This insulating section parts two poles, 50 mm apart, in a 690 V, 400 A knife switch that is stacked along its shaft; 40,000 are needed a year. Measured from the shaft axis and the section's first seam, 4 mm terminals lie against that seam and are each pulled outward by 578 N: one goes up, 26 mm wide but flaring below 57 mm to 82 mm at 30 mm, and two go down, 18 to 41 mm off-centre, with 6×5 mm inward lugs 38 mm below the axis. Pole planes lie at 2 and 52 mm, where blades and springs 16.6 mm wide sweep to 45.3 mm radius and 31×61.6 mm arc chutes enter from front and rear, stopping 48.5 mm and clipping 36 mm out; the 36 mm rotor is jointed from 18 to 36 mm, and 10 mm tubes pass 37 mm above and below it.

One piece has to carry the rotor, hold three terminals and keep two live poles apart beside their arcs. I compression mould it in BMC, parted in the 10 mm partition. Both half-chambers, the bearing rings and the terminal pockets then open along the shaft, without side cores.

Rings 45 mm across stand 9 mm out from each side of the partition. Together they make a 28 mm bearing that covers the rotor's 18 mm joint, and they end 11 mm from each pole plane, clear of the springs. The chambers are 79 mm high; closed blade tips reach about 37 mm above and below the axis. Windows 62 mm high admit the chutes.

The pockets follow the terminals with 0.3 mm of play. An upward pull wedges the flared flanks in the top wall. A downward pull seats each lug on about 4 × 4 mm of the bottom wall: 578 / 16 = 36 MPa. Bosses 16 mm across surround the tubes.

The part in FreeCAD (millimetres):

```python
"""Middle housing."""

import FreeCAD as App
import Part
from FreeCAD import Vector
from math import cos, radians, tan

PITCH = 50
DRAFT = 0.6
BAR_T = 4
BAR_W = 26
BAR_TIP = 82
ROW = 31
FLARE, SADDLE = 57, (11, 25)  # where the common widens round the stud, and its arch over the rotor
TONGUE_TIP, TONGUE_HEEL, STEP = 21, 30, 3
KEY_AT, KEY_W, KEY_L, STEP_AT = 38, 5, 6, 49  # a throw terminal's lug lies inside the wall and its step outside
BODY = 97
BODY_R = 6
SEAM_EDGE = 0.3
WINDOW_H, WINDOW_W, REBATE_W, REBATE_D = 62, 32, 47, 6
CHAMBER_X, CHAMBER_Y, CHAMBER_W = 72, 79, 40
RING_D, RING_GAP = 45, 22
STUD_AT = 37
STUD_BOSS = 16
TUBE_D = 10
RUN = 0.4
SEAT = 0.3
SEAM = -BAR_T / 2  # seams lie at one face of the terminals
MIDDLE_PARTING = PITCH / 2 - SEAM
DRUM_D = 36


def slant(depth):
    return abs(depth) * tan(radians(DRAFT))


def about_y(corners):
    return [*corners, *[(-x, y, r) for x, y, r in corners[::-1] if x]]


def rectangle(width, height, r=0, x=0):
    w, h = width / 2, height / 2
    return [(x - w, -h, r), (x + w, -h, r), (x + w, h, r), (x - w, h, r)]


def outline(corners, z, grow=0):
    """The wire round corners (x, y, radius) at height z, moved outward by grow."""
    points = [Vector(x, y, z) for x, y, r in corners]
    area = sum(a.x * b.y - b.x * a.y for a, b in zip(points, points[1:] + points[:1]))
    side = 1 if area > 0 else -1
    bends = []
    for i, (x, y, r) in enumerate(corners):
        p = points[i]
        u = (p - points[i - 1]).normalize()
        v = (points[(i + 1) % len(points)] - p).normalize()
        out = Vector(u.y + v.y, -u.x - v.x, 0) * side
        p = p + out * (grow / (1 + u.dot(v)))
        if r:
            convex = side * u.cross(v).z > 0
            radius = r + grow if convex else r - grow
            half = u.getAngle(v) / 2
            reach = radius * tan(half)
            middle = p + (v - u).normalize() * (radius / cos(half) - radius)
            bends.append((p - u * reach, middle, p + v * reach))
        else:
            bends.append((p, None, p))
    edges = []
    for i, (start, middle, end) in enumerate(bends):
        if middle is not None:
            edges.append(Part.Arc(start, middle, end).toShape())
        edges.append(Part.LineSegment(end, bends[(i + 1) % len(bends)][0]).toShape())
    return Part.Wire(edges)


def tapered(corners, start, end, grow=0):
    """A solid that narrows by the draft from height start to height end."""
    wires = [outline(corners, start, grow), outline(corners, end, grow - slant(end - start))]
    return Part.makeLoft(wires, True, True)


def tapered_round(y, d, start, end):
    way = 1 if end > start else -1
    return Part.makeCone(d / 2, d / 2 - slant(end - start), abs(end - start),
                         Vector(0, y, start), Vector(0, 0, way))


def cored_hole(x, y, d, parting, faces):
    """A hole that widens from the parting toward each face."""
    return [Part.makeCone(d / 2, d / 2 + slant(face - parting), abs(face - parting),
                          Vector(x, y, parting), Vector(0, 0, 1 if face > parting else -1))
            for face in faces]


INNER, OUTER = ROW - BAR_W / 2, ROW + BAR_W / 2
COMMON = about_y([(BAR_W / 2, BAR_TIP, 2), (BAR_W / 2, FLARE, 2), (OUTER - STEP, TONGUE_HEEL, 3), (INNER, TONGUE_TIP, 4), (*SADDLE, 6)])
THROW_BAR = [(INNER, -BAR_TIP, 2), (OUTER, -BAR_TIP, 2), (OUTER, -STEP_AT, 1), (OUTER - STEP, -STEP_AT, 1),
             (OUTER - STEP, -TONGUE_HEEL, 3), (INNER, -TONGUE_TIP, 4),
             (INNER, KEY_W / 2 - KEY_AT, 1), (INNER - KEY_L, KEY_W / 2 - KEY_AT, 1), (INNER - KEY_L, -KEY_W / 2 - KEY_AT, 1), (INNER, -KEY_W / 2 - KEY_AT, 1)]


def housing(faces, parting, chambers):
    """A section between two faces, with half a chamber for each (pole, way)."""
    halves = [tapered(rectangle(BODY, BODY, BODY_R), parting, face) for face in faces]
    body = halves[0].fuse(halves[1]).removeSplitter()
    rims = [e for e in body.Edges
            if any(all(abs(v.Z - face) < 1e-5 for v in e.Vertexes) for face in faces)]
    body = body.makeChamfer(SEAM_EDGE, rims)
    for pole, way in chambers:
        seam, floor = pole + SEAM, pole + way * CHAMBER_W / 2
        body = body.cut(tapered(rectangle(CHAMBER_X, CHAMBER_Y, 3), seam, floor))
        # windows for the chutes
        body = body.cut(tapered(rectangle(2 * BODY, WINDOW_H), seam, pole + way * WINDOW_W / 2))
        for x in (-BODY / 2, BODY / 2):
            body = body.cut(tapered(rectangle(2 * REBATE_D, WINDOW_H, x=x), seam, pole + way * REBATE_W / 2))
        for y in (-STUD_AT, STUD_AT):  # bosses round the studs
            body = body.fuse(tapered_round(y, STUD_BOSS, floor, seam))
        # bearing ring
        body = body.fuse(tapered_round(0, RING_D, floor, pole + way * RING_GAP / 2))
        body = body.removeSplitter()
        if way > 0:  # pockets of the three terminals
            for corners in (COMMON, THROW_BAR, [(-x, y, r) for x, y, r in THROW_BAR]):
                body = body.cut(tapered(corners, seam, seam + BAR_T + 0.05, SEAT))
    return body


body = housing((0, PITCH), MIDDLE_PARTING, [(-SEAM, 1), (PITCH - SEAM, -1)])
for y, d in ((0, DRUM_D + RUN), (STUD_AT, TUBE_D + SEAT), (-STUD_AT, TUBE_D + SEAT)):
    for cone in cored_hole(0, y, d, MIDDLE_PARTING, (0, PITCH)):
        body = body.cut(cone)

result = body.removeSplitter()
Part.show(result)
```
